To show the zero direction of a floor-standing robot's turning column, the fixed base carries a pointer.

- Fixing: a threaded M12 hole, 25 mm deep, level and pointing outward. Its mouth is 231 mm from the column's axis and is the datum.
- The column overhangs the hole. Its underside is 71 mm above the hole's axis and its corners sweep out to a radius of about 330 mm. The tip must show beyond them.
- The tip stands 15 to 30 mm above the hole's axis.
- People step on it and hoses catch on it: 300 N at the tip must not bend it for good.
- It must stand out in a dim booth, and bear solvent.
- 600 a year.

One bent rod can be screw, arm and pointer together. I use 12 mm bar, so the M12 thread is cut straight on its end, 16 mm long, and no welding or second piece is needed. The thread has no shoulder to tighten against, so it is set in high-strength anaerobic threadlocker with the tip turned upward. A hose that pulls sideways on the tip with 300 N turns the rod with 300 N × 22 mm = 6.6 Nm. Over the 13 mm of thread in the hole that is just over 2 MPa of shear, and such a compound bears about 10.

From the hole the rod runs straight, rises at 28°, then levels out to 2°. The tip ends 118 mm out and 22 mm up, at a radius of about 350 mm, which is 20 mm clear of the column's sweep. Both bends have a 24 mm radius, twice the rod's diameter, and lie in one plane, so a simple bender makes them.

The step load decides the material. 300 N × 118 mm on the thread's core, 9.85 mm across, gives about 377 MPa. Mild steel would stay bent; heat-treated 42CrMo4 does not. Yellow paint makes it visible.

The model, in CadQuery:

```python
"""Waist pointer. The origin is the middle of the hole's mouth; x runs outward and y upward."""

import math
import cadquery as cq


def sin(angle):
    return math.sin(math.radians(angle))


def cos(angle):
    return math.cos(math.radians(angle))


def polar(radius, angle, x=0, y=0):
    return x + radius * cos(angle), y + radius * sin(angle)


POINTER, POINTER_THREAD, POINTER_LEGS, POINTER_RISE, POINTER_BEND = 12, 16, (24, 42, 70), (28, 2), 24


def pointer_path():
    points = [(-POINTER_THREAD + 3, 0)]
    for leg, rise in zip(POINTER_LEGS, (0, *POINTER_RISE)):
        points.append(polar(leg, rise, *points[-1]))
    return points


start, *corners, end = pointer_path()

path = cq.Workplane("XY").moveTo(*start)
for corner, before, after in zip(corners, (0, *POINTER_RISE), POINTER_RISE):
    setback = POINTER_BEND * math.tan(math.radians(abs(after - before) / 2))
    path = path.lineTo(*polar(-setback, before, *corner)).tangentArcPoint(
        polar(setback, after, *corner), relative=False
    )
path = path.lineTo(*end).wire()

pointer = cq.Workplane("YZ", origin=(start[0], 0, 0)).circle(POINTER / 2).sweep(path)

result = pointer
```
